- Control flap behind a flying wing's right wing.
- Datum: hinge line on the top surface, at the control horn; u outboard along the hinge, v forward.
- The wing's top slopes 2.5° and its underside 3°, converging aft; it is 6.6 mm thick at the hinge. Its face stands 0.5 mm ahead of the hinge line, with a 20° bevel below.
- The wing's inner edge meets the hinge at u -94.7 and runs aft 31° outboard of square. The winglet's inner face crosses at u 201.3, 16° outboard of square.
- Hinge: polyester tape 0.05 thick, 20 wide on top and 22 wide as a lining in the gap below, from u -88 to 195.
- Horn: a 6 x 2 mm peg goes down through the flap at v -14, on a plate 99 x 22 x 0.5 that lies flush on top, centred on the horn, its front edge at v -0.5.
- A carbon strip, 1 x 3 x 276, stiffens it from below.
- Travel 30° up, 34° down; hinge torque up to 0.2 N m.
- 6,000 a year; light, as it sits far aft.

Mass this far aft has to be balanced in the nose, so the flap is a thin wedge of moulded bead foam. It carries on the wing's two slopes, from 6.6 mm at the hinge to 3 mm at the trailing edge, 37.5 mm behind.

Its front face has a 1.5 mm land and a 20° bevel. With the wing's own bevel that opens 40°, but the lower edges of the two lands meet at 37°. That still allows 34° down, where the lining on the two sides just touches. The inner end follows the wing's edge, and the outer end stops 2 mm short of the winglet, measured across the aircraft.

A slit from below at v -7 takes the carbon strip on edge, which keeps the long wedge straight. It leaves 2.8 mm of foam above, and less under the plate's pocket, so filling there needs a moulding trial. The pocket is 0.5 mm deep, so the plate lies flush, and a 2.2 x 6.4 mm slot passes the peg.

The model, in FreeCAD:

```python
"""Right elevon, in its place on the aircraft: x to the right wing, y forward, z up.

The brief's datum lies at x 193.5, y -56, z 25, and the hinge is swept back 16 degrees.
"""

import math

import FreeCAD as App
import Part
from FreeCAD import Vector


def tan(degrees):
    return math.tan(math.radians(degrees))


GLUE = 0.05  # bond line round a seat
TIP_X = 387
HINGE_SWEEP = 16
TOP_SLOPE, UNDER_SLOPE = 2.5, 3
CUTOUT_X = 94.5
CUTOUT_ANGLE = 15
HORN_X, HORN_Y, HINGE_Z = 193.5, -56, 25
ELEVON_CHORD, TRAIL_T = 37.5, 3
HINGE_GAP, HINGE_LAND, HINGE_BEVEL = 1, 1.5, 20
ELEVON_GAP = 2  # at its outer end
HINGE_T = TRAIL_T + ELEVON_CHORD * (tan(TOP_SLOPE) + tan(UNDER_SLOPE))
HORN_T = 2
HORN_V = -13.5
HORN_PEG = 6
HORN_PLATE, HORN_PLATE_T = (99, 22), 0.5
ELEVON_STRIP_V, ELEVON_STRIP, ELEVON_SPAN = -7, (1, 3), (-88, 195)  # carbon strip; hinge tape from u, to u: the strip's slit stops 3 short of each end


def top_z(v):
    """The plane rear part of the wing's top, v ahead of the hinge."""
    return HINGE_Z + v * tan(TOP_SLOPE)


def under_z(v):
    return HINGE_Z - HINGE_T - v * tan(UNDER_SLOPE)


HINGE = App.Placement(Vector(HORN_X, HORN_Y, 0), App.Rotation(Vector(0, 0, 1), -HINGE_SWEEP))  # u, v, z on the right wing


def outline(points):
    """A polygon on a plane."""
    return Part.Face(Part.makePolygon([*points, points[0]]))


def hinge_face(side):
    """The land and bevel of the wing (1) or the elevon (-1) at the hinge, from above the top to under the underside, as v and z."""
    v, land, deep = side * HINGE_GAP / 2, HINGE_Z - HINGE_LAND, 12
    return [(v, HINGE_Z + deep), (v, land), (v + side * deep * tan(HINGE_BEVEL), land - deep)]


def elevon_skin():
    top, land = hinge_face(-1)[:2]
    heel = land[0] - (land[1] - under_z(0)) * tan(HINGE_BEVEL)
    section = [(top[0], top_z(top[0])), land, (heel, under_z(heel)), (-ELEVON_CHORD, under_z(-ELEVON_CHORD)), (-ELEVON_CHORD, top_z(-ELEVON_CHORD))]
    elevon = outline([Vector(-250, v, z) for v, z in section]).extrude(Vector(500, 0, 0))
    return elevon.transformed(HINGE.toMatrix()).common(elevon_plan().extrude(Vector(0, 0, 50)))


def elevon_plan():
    deep = 170
    return outline([
        Vector(CUTOUT_X, 0, 0),
        Vector(CUTOUT_X + deep * tan(CUTOUT_ANGLE), -deep, 0),
        Vector(TIP_X - ELEVON_GAP, -deep, 0),
        Vector(TIP_X - ELEVON_GAP, 0, 0),
    ])


def pad(x, y, size, z, height, frame):
    """A level block about x and y, up from height z."""
    block = Part.makeBox(size[0], size[1], height, Vector(x - size[0] / 2, y - size[1] / 2, z))
    return block.transformed(frame.toMatrix())


def on_top(v):
    """The top of the right elevon at the horn, v ahead of the hinge."""
    return HINGE * App.Placement(Vector(0, v, top_z(v)), App.Rotation(Vector(1, 0, 0), TOP_SLOPE))


PEG_V = HORN_V - 0.5
STRIP_FOOT_Z = under_z(ELEVON_STRIP_V)


def make_right_elevon():
    plate = pad(0, -HORN_PLATE[1] / 2, (HORN_PLATE[0] + 0.4, HORN_PLATE[1] + HINGE_GAP + 0.4), -HORN_PLATE_T, 2, on_top(0))
    peg = pad(0, PEG_V, (HORN_T + 0.2, HORN_PEG + 0.4), 0, 40, HINGE)
    strip = pad(sum(ELEVON_SPAN) / 2, ELEVON_STRIP_V, (ELEVON_SPAN[1] - ELEVON_SPAN[0] - 6, ELEVON_STRIP[0] + 2 * GLUE), 0, STRIP_FOOT_Z + ELEVON_STRIP[1] + 0.1, HINGE)
    return elevon_skin().cut(plate).cut(peg).cut(strip).removeSplitter()


result = make_right_elevon()
Part.show(result)
```
